Fork at the end of a robot's forearm, holding the tilting head. Origin: wrist centre; x forward, y along the tilt axis.

- Forearm: end face at x = −100, 106 mm across, with a loose spigot of 77.85 × 3 mm. Gear centres must return within 0.03 mm after refitting.
- Head: 56 mm wide, tilts ±115°. It has a 55 mm nose, 33 to 56 mm from the centre, which tapers behind to 43 mm at 22 mm from the centre, and carries a 68 mm disc, 65 to 84 mm from the centre. Both must pass.
- In each cheek: an 84.4 mm crown gear, back face at |y| = 44, and a 30 × 42 × 7 mm bearing or seal at |y| = 31 to 38. A cover with an 87 mm spigot closes it at |y| = 46.
- Two pinion shafts along x at y = ±28, in 24 mm bearings from x = −72 to −45. Their 21.8 mm toothed heads reach forward to x = −33.8.
- Behind them, spur gears: 33.6 mm at y = ±28, 25.6 mm in the middle.
- Peak torque: 36 N m about y, 79 N m about x.
- Grease inside, spatter outside.
- 1,500 a year.

Gears fill this fork on three sides, and what is left between them is thin: 3.5 mm between each crown gear's room and the head, and 1.3 mm between the front edge of each pinion's bore and the crotch. Investment-cast steel gives the crotch and the curved outside, and milling from four sides cuts the rooms, the pocket and the seats.

The cheeks stand 58 mm apart, 1 mm clear of the head on each side. The crotch is stepped back, so the 68 mm disc passes at ±115° with about 4 mm to spare, and the head's nose with 1.6 mm. The taper behind the nose comes nearest, with 1.4 mm.

Each cheek has an 87 mm room with a 52 mm boss in it, bored 42 mm for the bearing or seal. A 28 mm deep pocket in the rear face takes the spur gears, and the pinion bearings sit in two 24 mm bores in its floor.

Four M6 screws hold the fork to the forearm: 4 × 15 kN × 0.15 × 45 mm gives about 400 N m of friction against 79. The spigot is too loose to centre gears, so two 5 mm dowels at z = ±45 do it. Two M6 holes, closed by plugs, let the bevel gears be greased.

The part in CadQuery (millimetres):

```python
"""Wrist fork."""

import math
import cadquery as cq


def polar(radius, angle):
    return radius * math.cos(math.radians(angle)), radius * math.sin(math.radians(angle))


def circle_of(count, diameter, start=0):
    return [polar(diameter / 2, start + 360 * k / count) for k in range(count)]


def corners(x0, x1, y0, y1):
    return [(x0, y0), (x1, y0), (x1, y1), (x0, y1)]


def radial(radius, angle, y):
    """A plane that touches a cylinder about the y axis, and looks outward."""
    x, z = polar(radius, angle)
    return cq.Plane(origin=(x, y, z), xDir=(0, -1, 0), normal=(x, 0, z))


FOREARM = 600
DRAFT = 2
LEAD = 0.5
SYNC_MARK = (4, 3)  # a pair of these holes is in line across each joint at its zero, and takes the pins of the setting gauge
PITCH = {3: 0.5}
TAP_DRILL = {3: 2.5}
CLEAR = {6: 6.6}
COUNTERBORE = {6: 11}
ELBOW_DOWEL = (5, 16)
GREASE_PLUG = (6, 6)
WRIST_CENTRES = 0.8 * (30 + 40) / 2
FOREARM_END = 500
FORK_REAR, FORK_R, FORK_HALF, FORK_GAP = FOREARM_END - FOREARM, 52, 46, 29
FORK_ROWS = [(FORK_REAR - 1, -53, 53, -53, 53, 2), (-80, -52, 52, -52, 52, 2.3), (-58, -43, 43, -51, 51, 2.8), (-20, -42, 42, -46, 46, 3.5)]
CROTCH = [(-30, 10), (-40, 17), (-50.5, 39.5), (-62, 40.5), (-73, 64)]  # stepped back for the head's nose and the 68 mm disc at both ends of the tilt
FORK_SCREWS, FORK_SEAT = corners(-17, 17, -42, 42), -84
PILOT_OUTSIDE, PILOT_LENGTH = 78, 3
FORK_DOWELS = [(4, 45), (4, -45)]  # these, and not the pilot, set the centres of the wrist's spur pairs and the fork's zero about x
POCKET_END_R, POCKET_MIDDLE_R = 19, 24
POCKET_FLOOR, KEEPER_SCREWS = -72, [(0, 18), (0, -18)]
PINION_BEARING = (12, 24, 6)
PINION_SEAT = -45
PINION_ROOM = ((22.5, -38), (21, -33))
HUB_BEARING = (30, 42, 7)
CROWN_ROOM, CROWN_BOSS, CROWN_FLOOR, CROWN_WEB = 87, 52, 32.5, (39, 44)
WRIST_COVER_SCREWS = circle_of(6, 96, 30)
FORK_PLUGS = [radial(FORK_R, -60, s * 38) for s in (1, -1)]
FORK_SYNC_MARK = radial(FORK_R, 60, FORK_GAP + 5)


def turned(profile):
    """A profile of (radius, height) revolved about z."""
    return cq.Workplane("XZ").polyline(profile).close().revolve(360, (0, 0, 0), (0, 1, 0)).val()


def bore(*steps):
    """A stepped bore from its mouth inward, each step (diameter, depth at which it ends), with a lead-in."""
    profile, start = [(0, 0), (steps[0][0] / 2 + LEAD, 0)], LEAD
    for d, end in steps:
        profile += [(d / 2, start), (d / 2, end)]
        start = end
    return turned([*profile, (0, start)])


def tapped(size, depth):
    """A blind thread; the tap drill goes two pitches further."""
    core, floor = TAP_DRILL[size] / 2, depth + 2 * PITCH[size]
    return turned([(0, 0), (size / 2, 0), (size / 2, depth), (core, depth), (core, floor), (0, floor + core * math.tan(math.radians(20)))])


def placed(tool, spots, plane, origin):
    """Copies of a tool that point along the plane's normal."""
    return cq.Workplane(plane, origin=origin).pushPoints(spots).eachpoint(lambda loc: tool.moved(loc), True)


def section(x, y0, y1, z0, z1, fullness):
    """A superellipse across x, widest at z = 0, from which both halves lean in by their draft."""
    y, half, edges = (y0 + y1) / 2, (y1 - y0) / 2, []
    for high in z1, z0:
        lean = math.tan(math.radians(DRAFT)) * abs(high) * min(fullness - 2, 1)
        turns = [k * math.pi / 400 for k in range(401)]
        rise = [abs(math.sin(t)) ** (2 / fullness) if 0 < k < 400 else 0 for k, t in enumerate(turns)]
        fine = [(x, y + (half - lean * r) * math.copysign(abs(math.cos(t)) ** (2 / fullness), math.cos(t)), high * r) for t, r in zip(turns, rise)]
        run = [0]
        for a, b in zip(fine, fine[1:]):
            run.append(run[-1] + math.dist(a, b))
        points, i = [cq.Vector(*fine[0])], 0
        for k in range(1, 12):
            s = run[-1] * k / 12
            while run[i + 1] <= s:
                i += 1
            a, b = cq.Vector(*fine[i]), cq.Vector(*fine[i + 1])
            points.append(a + (b - a) * ((s - run[i]) / (run[i + 1] - run[i])))
        points.append(cq.Vector(*fine[-1]))
        ways = [cq.Vector(0, -lean, way * high).normalized() * (run[-1] / 12) for way in (1, -1)]
        edges.append(cq.Edge.makeSpline(points, tangents=ways, parameters=list(range(13)), scale=False))
    return cq.Wire.assembleEdges(edges)


def evenly(rows, count):
    """Rows at even steps, on curves that pass through the given ones without overshooting."""
    steps = [math.hypot(b[0] - a[0], max(abs(v - u) for u, v in zip(a[1:5], b[1:5]))) for a, b in zip(rows, rows[1:])]
    rates = [[(v - u) / h for u, v in zip(a, b)] for a, b, h in zip(rows, rows[1:], steps)]
    slopes = [rates[0], *([2 * p * q / (p + q) if p * q > 0 else 0 for p, q in zip(a, b)] for a, b in zip(rates, rates[1:])), rates[-1]]
    for i in range(count):
        s, k = i * sum(steps) / (count - 1), 0
        while k < len(steps) - 1 and s > steps[k]:
            s, k = s - steps[k], k + 1
        t, h = s / steps[k], steps[k]
        yield [(1 + 2 * t) * (1 - t) ** 2 * a + t * (1 - t) ** 2 * h * p + t * t * (3 - 2 * t) * b + t * t * (t - 1) * h * q for a, b, p, q in zip(rows[k], rows[k + 1], slopes[k], slopes[k + 1])]


def wrist_fork_casting():
    body = cq.Solid.makeLoft([section(*row) for row in evenly(FORK_ROWS, 20)])
    crotch = [*CROTCH, (70, CROTCH[-1][1]), (70, -CROTCH[-1][1]), *[(x, -z) for x, z in CROTCH[::-1]]]
    return (
        cq.Workplane(obj=body)
        .union(cq.Workplane("XZ").circle(FORK_R).extrude(FORK_HALF + 1, both=True))
        .cut(cq.Workplane("XZ").polyline(crotch).close().extrude(FORK_GAP, both=True))
    )


def gear_pocket():
    """A pocket drawn tight round the wheel in the middle and the pinions on both sides of it."""
    lean = math.degrees(math.acos((POCKET_MIDDLE_R - POCKET_END_R) / WRIST_CENTRES))
    (mx, my), (ex, ey) = polar(POCKET_MIDDLE_R, lean), polar(POCKET_END_R, lean)
    ex += WRIST_CENTRES
    tip = WRIST_CENTRES + POCKET_END_R
    return (
        cq.Workplane("YZ", origin=(FORK_REAR, 0, 0))
        .moveTo(ex, -ey)
        .threePointArc((tip, 0), (ex, ey))
        .lineTo(mx, my)
        .threePointArc((0, POCKET_MIDDLE_R), (-mx, my))
        .lineTo(-ex, ey)
        .threePointArc((-tip, 0), (-ex, -ey))
        .lineTo(-mx, -my)
        .threePointArc((0, -POCKET_MIDDLE_R), (mx, -my))
        .close()
        .extrude(POCKET_FLOOR - FORK_REAR)
    )


def cheek_room():
    """The room for the crown, the hub bearing's seat and the cover's screws in the cheek at +y."""
    seat = CROWN_WEB[0] - 1
    hub = HUB_BEARING[1] / 2
    profile = [
        (0, FORK_GAP), (hub - 1.5, FORK_GAP), (hub - 1.5, seat - HUB_BEARING[2]), (hub, seat - HUB_BEARING[2]),
        (hub, seat - LEAD), (hub + LEAD, seat), (CROWN_BOSS / 2, seat), (CROWN_BOSS / 2, CROWN_FLOOR),
        (CROWN_ROOM / 2, CROWN_FLOOR), (CROWN_ROOM / 2, FORK_HALF), (FORK_R + 1, FORK_HALF), (FORK_R + 1, 60), (0, 60),
    ]
    return (
        cq.Workplane("XY").polyline(profile).close().revolve(360, (0, 0, 0), (0, 1, 0))
        .union(placed(tapped(3, 9), WRIST_COVER_SCREWS, "XZ", (0, FORK_HALF, 0)))
    )


def make_wrist_fork():
    rear = cq.Workplane("YZ", origin=(FORK_REAR, 0, 0))
    screw_seat = cq.Workplane("YZ", origin=(FORK_SEAT, 0, 0)).pushPoints(FORK_SCREWS)
    cheek = cheek_room()
    pinion_bore = bore(*((d, end - POCKET_FLOOR) for d, end in ((PINION_BEARING[1], PINION_SEAT), *PINION_ROOM)))
    fork = (
        wrist_fork_casting()
        .cut(rear.circle(75).extrude(-5))
        .cut(gear_pocket())
        .cut(placed(bore((PILOT_OUTSIDE, PILOT_LENGTH + LEAD)), [(0, 0)], "YZ", (FORK_REAR, 0, 0)))
        .cut(cheek)
        .cut(cheek.mirror("XZ"))
        .cut(placed(pinion_bore, [(WRIST_CENTRES, 0), (-WRIST_CENTRES, 0)], "YZ", (POCKET_FLOOR, 0, 0)))
        .cut(screw_seat.circle(COUNTERBORE[6] / 2).extrude(-40 - FORK_SEAT))
        .cut(screw_seat.circle(CLEAR[6] / 2).extrude(FORK_REAR - FORK_SEAT))
        .cut(rear.pushPoints(FORK_DOWELS).circle(ELBOW_DOWEL[0] / 2).extrude(ELBOW_DOWEL[1] / 2 + 1.5))
        .cut(placed(tapped(3, 8), KEEPER_SCREWS, "YZ", (POCKET_FLOOR, 0, 0)))
    )
    for plane in FORK_PLUGS:
        fork = fork.cut(cq.Workplane(plane).workplane(offset=1).circle(GREASE_PLUG[0] / 2).extrude(-11))

    # a blind hole that ends in the drill's point
    r, depth = SYNC_MARK[0] / 2, SYNC_MARK[1]
    mark = turned([(0, 2), (r, 2), (r, -depth), (0, -depth - r * math.tan(math.radians(31)))])
    return fork.cut(cq.Workplane(obj=mark.moved(FORK_SYNC_MARK.location)))


result = make_wrist_fork()
```
